A toy car stands up as a robot, and this piece is the robot's front: chest, waist and both thighs, hidden under the car when folded. It mounts on the front face of a plate 1.5 mm thick that swings 80° about a hip axis 12.6 mm behind that face. Measured up from this axis, the plate has two 2.3 mm holes, 14.6 mm either side of the middle at 6.6 mm, and a 2.1 mm hole on the middle at 27 mm. The base's deck lies 21.1 mm from the axis, and a link 12 mm wide swings through the middle from 10.5 mm above the axis downward. Above 30.6 mm, arm links sweep the first 4.7 mm in front of the plate, and there the chest has 13.5 mm either side of the middle up to 43 mm, narrowing to 11.5 mm at 44.4 mm. Two rails stand 2 mm off the plate's front face, 14.8 to 16 mm either side of the middle, from 15.6 to 30.4 mm above the axis; two ribs, 2.2 to 4.1 mm either side of the middle, grow from nothing at 23 mm to 3 mm high at 9.5 mm. It carries only its own weight and a child's handling; 200,000 are needed a year.

This is a decorated shell that must not touch anything as it swings, so I mould it in ABS with 1.2 mm side walls, a front of 1.1 mm that grows to 2.3 mm under the raised plates, and 0.7° of draft, open toward the plate. The thighs' lower ends follow a radius of 20.8 mm about the hip axis, which passes the deck with 0.3 mm to spare. Between the thighs I leave a slot about 13 mm wide for the link.

The chest's walls stop 5 mm short of the plate, so the arm links slide behind them. Those of waist and hips stop 4 mm short, clear of the rails, and the wall above the slot passes the ribs with about 0.6 mm to spare. Only the thighs' walls reach back to the plate, and there two bosses take 2 mm tapping screws. Each boss is tied to the outer wall by a rib. A 2 mm peg in the middle hole places the chest, which has no screw of its own. Breastplate, ribs and waist plates are raised on the front with sloping sides, so they leave the mould in the same straight pull. The thigh plates stand up to 1.2 mm high, and upright sides would drag in the mould, so their tops are 0.1 mm smaller all round than their feet, which gives the sides at least 2.8° of draft. They start 0.8 mm behind the front face, where the bevel ends: from only 0.2 mm behind it, the top outer corner of each thigh's uppermost plate would overhang the bevelled edge by 0.4 mm, which is an undercut.

The model, in FreeCAD:

```python
"""Torso, drawn face down as it lies in the folded car: the robot's up is -y and its front faces -z.

The hip axis runs along x at y = 15, z = 42.6; the plate's front face is at z = 30.
"""

import math
import FreeCAD as App
import Part
from FreeCAD import Vector

wall = 1.2
thin_skin = 1.1
rib_draft = 0.7
thick_pin = 2
pilot_d = 1.7
boss_d = 4.2
mast_pivot = (15, 42.6)
link_t = 1.5
mast_z = 30
mast_top = mast_z + link_t
torso_screw = (14.6, 8.4)
torso_peg_y = -12
torso_z, torso_crest, thigh_radius = 23.1, 21.9, 20.8
torso_plan = [(0, -29), (10.8, -29), (13, -27.6), (13, -23.6), (10.8, -21.2), (10.4, -18.4), (8.6, -15.8), (7.9, -12.6), (8.2, -10), (9.4, -8), (13.4, -7), (15, -5.6), (15.4, -3.2),
    (15, -0.4), (17.9, 0.9), (18.5, 12.2), (17, 15.2), (16.9, 21.3), (14.2, 24), (9.5, 24), (7, 21), (6.5, 1.3), (0, 1.3)]
torso_rim = [(-15.5, 25), (-14, 26), (0, 26), (4, mast_z)]
hip, thigh_plates = (10.9, -3.1), [(0.2, 5.2), (5.7, 11.9), (12.4, 19.4)]
thigh_flanks = [[(16.7, 1), (17.7, 1.2), (17.9, 5), (16.7, 5.2)], [(16.7, 5.7), (17.9, 5.5), (18.1, 9.6), (16.7, 10)], [(16.7, 10.6), (18.3, 10.4), (18.2, 12), (16.7, 14)]]


def twins(solid):
    """A feature and its mirror image."""
    return [solid, solid.mirror(Vector(0, 0, 0), Vector(1, 0, 0))]


def both(half):
    """A symmetric outline from its half at +x."""
    return half + [(-x, y) for x, y in reversed(half) if x]


def box(u0, u1, v0, v1):
    return [(u0, v0), (u1, v0), (u1, v1), (u0, v1)]


def inset(outline, by):
    """The outline with every edge moved inward."""
    points = [complex(*p) for p in outline]
    turning = math.copysign(1, sum((a.conjugate() * b).imag for a, b in zip(points, points[1:] + points[:1])))
    moved = []
    for before, at, after in zip(points[-1:] + points, points, points[1:] + points[:1]):
        one, two = (turning * 1j * edge / abs(edge) for edge in (at - before, after - at))
        moved.append(at + by * (one + two) / (1 + (one * two.conjugate()).real))
    return [(p.real, p.imag) for p in moved]


def level(outline, z):
    return [Vector(x, y, z) for x, y in outline]


def facets(first, last):
    """A solid with flat sides between two outlines in space."""
    faces = [Part.Face(Part.makePolygon(section + section[:1])) for section in (first, last)]
    for a, b, c, d in zip(first, first[1:] + first[:1], last[1:] + last[:1], last):
        faces.append(Part.Face(Part.makePolygon([a, b, c, d, a])))
    return Part.makeSolid(Part.makeShell(faces))


def pad(outline, start, end, lean=0):
    """An outline extruded from start to end; it narrows toward the end by the draft angle lean."""
    tip = inset(outline, abs(end - start) * math.tan(math.radians(lean)))
    return facets(level(outline, start), level(tip, end))


def post(at, d, start, end, lean=0):
    """A round boss or hole from start to end; it narrows toward the end by the draft angle lean."""
    height = abs(end - start)
    seat, way = Vector(*at, start), Vector(0, 0, math.copysign(1, end - start))
    if not lean:
        return Part.makeCylinder(d / 2, height, seat, way)
    return Part.makeCone(d / 2, d / 2 - height * math.tan(math.radians(lean)), height, seat, way)


def thigh_sweep(depth=0):
    """What the thighs leave free to swing over the base."""
    block = Part.makeBox(50, 30 - mast_pivot[0], 9, Vector(-25, mast_pivot[0], 18))
    return block.cut(Part.makeCylinder(thigh_radius - depth, 52, Vector(-26, *mast_pivot), Vector(1, 0, 0)))


def torso_room():
    return pad(inset(both(torso_plan), thin_skin), mast_z + 1, torso_z + thin_skin, rib_draft).cut(thigh_sweep(wall))


plan, edge_z = both(torso_plan), torso_z + 0.8
torso = pad(plan, edge_z, mast_z, -rib_draft)
torso = torso.fuse(facets(level(plan, edge_z), level(inset(plan, 0.6), torso_z))).removeSplitter()

relief = [pad(both([(0, -28.2), (5.6, -28.2), (6.4, -20.4), (4.4, -16.4), (3.8, -13), (5.4, -9), (0, -6.8)]), torso_z, torso_crest + 0.4, 35)]  # breastplate
for y in (-26, -22.8):
    relief += twins(pad([(0.8, y - 0.5), (4.8, y - 0.1), (4.8, y + 1.5), (0.8, y + 1.1)], torso_crest + 0.4, torso_crest, 25))
relief.append(pad([(0, -13.9), (1.9, -11.5), (0, -9), (-1.9, -11.5)], torso_crest + 0.4, torso_crest, 30))
for k in range(3):  # ribs under the arms
    relief += twins(pad([(6.9, -25.9 + 2.2 * k), (12.3 - 0.5 * k**2, -27.4 + 2.1 * k), (12.3 - 0.5 * k**2, -25.8 + 2.1 * k), (6.9, -24.3 + 2.2 * k)],
        torso_z, torso_crest + 0.4, 15))
relief += twins(pad([(5.6, -16.2), (7.7, -15.8), (6.2, -12.6), (7.7, -9), (6.4, -8.2), (4.6, -12.8)], torso_z, torso_crest + 0.4, 15))  # waist plates
relief.append(post((0, -5), 2.8, torso_z, torso_crest + 0.3, 25))
relief.append(pad([(0, -2.4), (5.2, -5.8), (2.8, 0.6), (-2.8, 0.6), (-5.2, -5.8)], torso_z, torso_crest, 20))  # groin plate
relief += twins(post(hip, 7, torso_z, torso_crest + 0.2, 25))  # a dish with a stud
torso = torso.fuse(relief).removeSplitter()
torso = torso.cut(twins(post(hip, 5, torso_crest + 0.2, torso_crest + 0.8, 50)))

relief = twins(post(hip, 2.2, torso_crest + 0.8, torso_crest, 15))
for plate in thigh_flanks:
    relief += twins(pad(plate, torso_z + 0.8, torso_z - 0.3, 8))
for start, end in thigh_plates:
    plate = [(8, start), (12.2, start + 0.8), (16.3, start), (16.3, end), (12.2, end + 0.8), (8, end)]
    top = [(8.1, start + 0.1), (12.2, start + 0.9), (16.2, start + 0.1), (16.2, end - 0.1), (12.2, end + 0.7), (8.1, end - 0.1)]  # smaller, for draft
    heights = (torso_z - 0.4, torso_crest, torso_z - 0.4, torso_z - 0.4, torso_crest, torso_z - 0.4)
    for wing in ((0, 1, 4, 5, 0), (1, 2, 3, 4, 1)):
        root = Part.makePolygon([Vector(*plate[k], edge_z) for k in wing])  # from the bevel's rear edge, so that no corner overhangs it
        crest = Part.makePolygon([Vector(*top[k], heights[k]) for k in wing])
        relief += twins(Part.makeLoft([root, crest], True, True))
torso = torso.fuse(relief).removeSplitter()

torso = torso.cut(thigh_sweep())
torso = torso.cut(torso_room())
rim = [Vector(-20, y, z) for y, z in [(-35, torso_rim[0][1]), *torso_rim, (-35, mast_z)]]
torso = torso.cut(Part.Face(Part.makePolygon(rim + rim[:1])).extrude(Vector(40, 0, 0)))  # the arms pass behind the chest
torso = torso.removeSplitter()

root_z = torso_z + thin_skin - 0.1
fixings = twins(pad(box(torso_screw[0] + 1, 17.5, torso_screw[1] - 1.6, torso_screw[1] + 1.6), mast_z, root_z, -rib_draft))
fixings += twins(post(torso_screw, boss_d, mast_z, root_z, -rib_draft))
fixings.append(post((0, torso_peg_y), 3.2, mast_z, root_z, -rib_draft))
fixings.append(post((0, torso_peg_y), thick_pin, mast_z, mast_top - 0.1))
torso = torso.fuse(fixings).removeSplitter()
torso = torso.cut(twins(post(torso_screw, pilot_d, mast_z, mast_z - 5.6, rib_draft)))  # the cored holes for 2 mm tapping screws

result = torso.removeSplitter()
Part.show(result)
```
